- Turntable of a floor robot's laser scanner: 300 rpm, with speed and one zero mark per turn to be read from it.
- Datum: axis; z = 0 at the bearing's lower face. The fixed base's top is at z = -1.
- Bearing: 25 x 37 x 7; its outer ring turns with this part.
- Drive: round belt, 1.5 mm, at z = 3, from a pulley of 9.8 mm pitch diameter at 1,800 rpm.
- Light barrier on the base: slot 2 mm wide at radius 23.9, open upward, bottom at z = 0.5; its body spans radius 21.3 to 26.5, up to z = 5.
- Power coil: 20 mm, 2 thick, carried at z = 6 to 8. Data pass by light along the axis, 8 mm wide.
- Ranging head, 24 g: ears at (±22, 2), underside at z = 16, for 2.2 mm screws.
- Hood: 64.1 mm inside, round the rim at z = 8 to 10.
- 60,000 a year.

Bearing, belt, coil and speed marks share one axis, so one moulding carries them all and nothing has to be aligned afterwards. PC-ABS is stiff and keeps its shape.

A 2 mm table, 64 mm across, has an 8 mm hole for the light. The speed asks for 1,800 / 300 = 6 to 1, so the belt runs at a pitch diameter of 59 mm. Its vee groove is an undercut, and two slides form it.

The hub grips the bearing with eight straight ribs, 0.08 mm tight. The outer ring stops on the ribs' feet, so the table can't rub on the inner one.

Between hub and pulley hangs a toothed ring, 1.2 mm thick in the 2 mm slot, ending 1 mm above its bottom. It has fifteen teeth; one is half as wide and marks zero. Two bosses, 6 mm high, bring the head to its height.

The model, in build123d:

```python
"""Lidar rotor. The bearing's lower face, z = 0 in the brief, lies at z = 65 here."""

import math
from collections import namedtuple
from build123d import *

def both(*places):
    """Each place and its twin across the middle."""
    return [(side * x, *rest) for x, *rest in places for side in (1, -1)]


def polar(radius, angle, centre=(0, 0)):
    return (centre[0] + radius * math.cos(math.radians(angle)), centre[1] + radius * math.sin(math.radians(angle)))


DRAFT = 0.6
WALL = 2
CORNER, ROOT = WALL / 2, WALL / 4  # inside radii of mouldings: between walls, and at the roots of ribs and bosses
Screw = namedtuple("Screw", "d length head head_h pilot clear boss")
BIG = Screw(2.9, 9.5, 5.5, 2.4, 2.3, 3.3, 6.4)  # thread-forming pan head screw 2.9 x 9.5
SMALL = Screw(2.2, 6.5, 4.2, 1.8, 1.75, 2.6, 4.8)  # thread-forming pan head screw 2.2 x 6.5
LIDAR_BEARING = (25, 37, 7)
LIDAR_SEAT = 65
BELT_Z = 68
BELT_D = 1.5
ROTOR_PULLEY = 59
ROTOR_R = 32
HEAD_SCREWS = both((22, 2))
CODE_R, CODE_T, CODE_TEETH, CODE_TIP = 23.9, 1.2, 15, 66.5
CUT = Mode.SUBTRACT
FRONT = Plane.XZ  # sketch in x and z; its offsets are -y


def rect(x0, x1, y0, y1, r=0):
    with BuildSketch() as sketch:
        with Locations(((x0 + x1) / 2, (y0 + y1) / 2)):
            if r:
                RectangleRounded(abs(x1 - x0), abs(y1 - y0), r)
            else:
                Rectangle(abs(x1 - x0), abs(y1 - y0))
    return sketch.sketch


def disc(d, *places):
    with BuildSketch() as sketch:
        with Locations(*(places or [(0, 0)])):
            Circle(d / 2)
    return sketch.sketch


def poly(*corners):
    """A polygon; a third number rounds that corner."""
    with BuildSketch() as sketch:
        with BuildLine():
            Polyline([c[:2] for c in corners], close=True)
        make_face()
        for x, y, *radius in corners:
            if radius:
                fillet(sketch.vertices().sort_by_distance((x, y, 0))[0], radius[0])
    return sketch.sketch


def merged(*sketches, less=(), within=None):
    with BuildSketch() as sketch:
        for one in sketches:
            add(one)
        for one in less:
            add(one, mode=CUT)
        if within:
            add(within, mode=Mode.INTERSECT)
    return sketch.sketch


def turned_by(angle, sketch, at=(0, 0)):
    return Pos(*at) * Rot(0, 0, angle) * sketch


def drafted(sketch, start, end, lean=DRAFT, on=Plane.XY, r=0):
    """Extrudes a sketch, or a list of them, from start to end; its sides lean in by the draft, and r rounds the edges at its end."""
    plane, way = on.offset(start), on.z_dir * math.copysign(1, end - start)
    solids = []
    for face in [f for one in (sketch if isinstance(sketch, list) else [sketch]) for f in one.faces()]:
        solid = Solid.extrude(plane * face, way * abs(end - start))
        if lean:
            sides = [f for f in solid.faces() if abs(f.normal_at().dot(way)) < 0.5]
            solid = solid.draft(sides, Plane(plane.origin, z_dir=way), lean)
        solids.append(solid.fillet(r, solid.faces().sort_by(Axis(plane.origin, way))[-1].edges()) if r else solid)
    return solids


def pad(sketch, start, end, lean=DRAFT, on=Plane.XY, r=0):
    add(drafted(sketch, start, end, lean, on, r))


def pocket(sketch, start, end, lean=DRAFT, on=Plane.XY, r=0):
    add(drafted(sketch, start, end, lean, on, r), mode=CUT)


def inside_corners(some):
    """Those of these edges in which two faces of the piece meet in a sharp inside corner."""
    some, sides = set(some), {}
    for face in faces():
        for edge in face.edges():
            if edge in some:
                sides.setdefault(edge, []).append((face.normal_at(edge @ 0.5), edge % 0.5))
    return ShapeList(edge for edge, pair in sides.items() if len(pair) == 2 and pair[0][0].cross(pair[1][0]).dot(pair[0][1]) < -0.7)


def blend(r, level, on=Plane.XY, select=Select.LAST):
    """Fillets the root of the last feature, where it stands on the face at this level."""
    fillet(inside_corners(edges(select).filter_by(lambda edge: abs((edge @ 0.5 - on.origin).dot(on.z_dir) - level) < 0.01)), r)


def spin(*profile, at=(0, 0), mode=Mode.ADD):
    """Revolves a profile of (radius, z) about an upright axis."""
    revolve(Pos(*at) * (FRONT * poly(*profile)), Axis((*at, 0), (0, 0, 1)), mode=mode)


def bosses(places, root, top, screw=BIG, depth=None, on=Plane.XY, r=0):
    """Screw bosses with their pilot holes, which end at the root unless a depth is given; r fillets the root."""
    depth = depth or abs(top - root)
    pad(disc(screw.boss, *places), top, root, -DRAFT, on)
    if r:
        blend(r, root, on)
    pocket(disc(screw.pilot, *places), top, top + math.copysign(depth, root - top), on=on)


def crush_ribs(inner_d, outer_d):
    """Straight ribs on a drafted seat, which grip a bearing's ring."""
    return merged(*[turned_by(45 * k, rect(1, outer_d, -0.6, 0.6)) for k in range(8)], less=[disc(inner_d)], within=disc(outer_d))


def belt_groove(pitch_d):
    """A vee that touches the round belt on both flanks."""
    root, out = pitch_d / 2 - BELT_D / 2 * math.sqrt(2), 2
    spin((root, BELT_Z), (root + out, BELT_Z - out), (root + out + 2, BELT_Z - out), (root + out + 2, BELT_Z + out), (root + out, BELT_Z + out), mode=CUT)


def code_band(width):
    return merged(disc(2 * CODE_R + width), less=[disc(2 * CODE_R - width)])


def code_gaps():
    """Between the teeth that pass through the speed sensor's slot and give the angle; the narrow tooth marks zero."""
    pitch, band = 360 / CODE_TEETH, code_band(CODE_T + 4 * ROOT)
    half = lambda k: pitch / (4 if k % CODE_TEETH else 8)
    return [merged(band, within=poly((0, 0), polar(2 * CODE_R, pitch * k + half(k)), polar(2 * CODE_R, pitch * (k + 1) - half(k + 1)))) for k in range(CODE_TEETH)]


seat = LIDAR_SEAT + LIDAR_BEARING[2]
table = seat + 1 + WALL
with BuildPart() as rotor:
    pad(disc(2 * ROTOR_R), seat + 1, table, 1)
    pad(merged(disc(ROTOR_PULLEY + 1.4), less=[disc(ROTOR_PULLEY - 4.6)]), seat + 1, BELT_Z - 2)
    blend(CORNER, seat + 1)
    belt_groove(ROTOR_PULLEY)
    fillet(inside_corners(edges()), ROOT)
    pad(disc(LIDAR_BEARING[1] + 4), seat + 1, LIDAR_SEAT)
    blend(CORNER, seat + 1)
    pocket(disc(LIDAR_BEARING[1] + 0.5), LIDAR_SEAT, seat + 1, 1, r=0.8 * CORNER)
    pad(crush_ribs(LIDAR_BEARING[1] - 3, LIDAR_BEARING[1] + 2), seat, seat + 1, -15)  # the outer ring stops on the ribs' feet
    pad(crush_ribs(LIDAR_BEARING[1] - 0.08, LIDAR_BEARING[1] + 2), seat, seat - 3, 0)
    pocket(disc(8), table, seat + 1, 1)
    pad(code_band(CODE_T), seat + 1, CODE_TIP)
    blend(ROOT, seat + 1)
    pocket(code_gaps(), CODE_TIP, seat + 1)
    bosses(HEAD_SCREWS, table, table + 6, SMALL, depth=7, r=CORNER)

result = rotor.part
```
